Each of a small sailboat's two rudders turns on a 12 mm stainless stock inside an aluminium tube, reamed to 16 mm, with a plain bearing at either end; four are needed a year. The same part should serve both ends. At the foot, the tube is 20 mm outside and the blade's top is 2.6 mm below it. At the head, the bore opens to 22 mm, with 2.2 mm between that step and a lip seal. The lower bearing sits in sea water and takes up to 250 N sideways while the stock swings ±40°. Neither may creep out of the tube, and play at the stock should be about 0.1 mm.

Acetal runs on stainless steel without grease and swells little in water. At 250 N over 12 × 18 mm the pressure is only 1.2 MPa.

The bush is turned with seat and bore in one chucking, so that they run true. Its seat is 16.09 mm for a press fit in the 16 mm tube. Pressing closes the bore, so it is turned to 12.2 mm to end near 12.1.

A 2 mm flange stops it going in too far. It fits both ends: 0.6 mm remains to the blade and 0.2 mm to the seal, so either neighbour traps the bush before it can work out. The flange is 19.5 mm across, inside the 22 mm recess and within the tube's outside at the foot. A chamfered nose starts the press fit.

The model, in CadQuery:

```python
"""Rudder bush. Its bore closes to 0.1 of play when it is pressed in; the blade traps the lower bush, and the seal the upper."""

import cadquery as cq

STOCK_D = 12
TUBE_D = 20
TUBE_BORE = 16


def turned(*steps):
    """A turned piece, from the diameters of its half section and their heights."""
    return (
        cq.Workplane("XZ")
        .polyline([(d / 2, z) for d, z in steps])
        .close()
        .revolve(360, (0, 0), (0, 1))
    )


seat, bore = TUBE_BORE + 0.09, STOCK_D + 0.2
bush = turned((bore, -18), (seat - 1, -18), (seat, -17.5), (seat, 0), (TUBE_D - 0.5, 0), (TUBE_D - 0.5, 2), (bore + 0.8, 2), (bore, 1.6))

result = bush
```
